- Job: closes the top of a small cleaning robot's sensor turret and keeps dust and drips out.
- Datum: the upper edge of the turret's round window, z up, on the turret's axis.
- Window: a plastic tube, 37.0 mm outside and 34.4 mm inside at its upper edge. The cap stays on it for good.
- A range sensor turns inside. Its highest point is 0.5 mm below the datum, within 15 mm of the axis.
- Its light passes through the window from 1.2 mm below the datum downward. Nothing may cover that.
- Room above the datum: 10 mm.
- Load: a heel pressed on top with 100 N.
- Indoors; wiped with a damp cloth. It is the robot's most visible spot.
- 50,000 a year.

The heel sets the thickness and the light sets the depth of the rim.

I mould the cap in ABS, which glues well to the window and comes out glossy. It is a plain round lid, so a two-plate mould parted at the rim is enough.

The top is 1.6 mm thick, and 1.3 mm in a shallow dimple at its centre. With 100 N spread over the 35 mm inside the rim and a freely supported edge, the centre sees 0.4 × 100 / 1.3² = 24 MPa, against some 40 MPa for ABS.

A shoulder sits on the window's edge. Outside it a skirt reaches 0.8 mm down, with 0.05 mm of play all round: it centres the cap, hides the glue and stays 0.4 mm clear of the light. The underside lies 1.3 mm above the edge, so the sensor turns 1.8 mm below it. The outer edge is rounded by 0.9 mm.

The model, in build123d:

```python
"""Turret cap, on the turret's axis. z counts from the floor under the robot; the window's upper edge lies at z = 49.1."""

from build123d import *

WALL = 1.6
R_WINDOW = 18.5
R_CAP = 19.5
Z_CAP = 48.3
Z_TOP = 52


def turned(*corners, mode=Mode.ADD, start=0, arc=360, rounds=()):
    """Revolves (r, z) corners about z; rounds lists (corner, radius)."""
    with BuildPart() as ring:
        with BuildSketch(Plane.XZ.rotated((0, 0, start))) as section:
            Polygon(*corners, align=None)
            for corner, r in rounds:
                fillet(section.vertices().sort_by_distance((*corner, 0))[0], r)
        revolve(axis=Axis.Z, revolution_arc=arc)
    add(ring.part, mode=mode)


with BuildPart() as cap:
    turned((R_WINDOW + 0.06, Z_CAP), (R_CAP, Z_CAP), (R_CAP - 0.06, Z_TOP), (2.2, Z_TOP), (1.8, Z_TOP - 0.3), (0, Z_TOP - 0.3), (0, Z_TOP - WALL), (R_WINDOW - 1, Z_TOP - WALL),
           (R_WINDOW - 0.9, Z_CAP + 0.8), (R_WINDOW + 0.05, Z_CAP + 0.8), rounds=[((R_CAP, Z_TOP), 0.9)])

result = cap.part
```
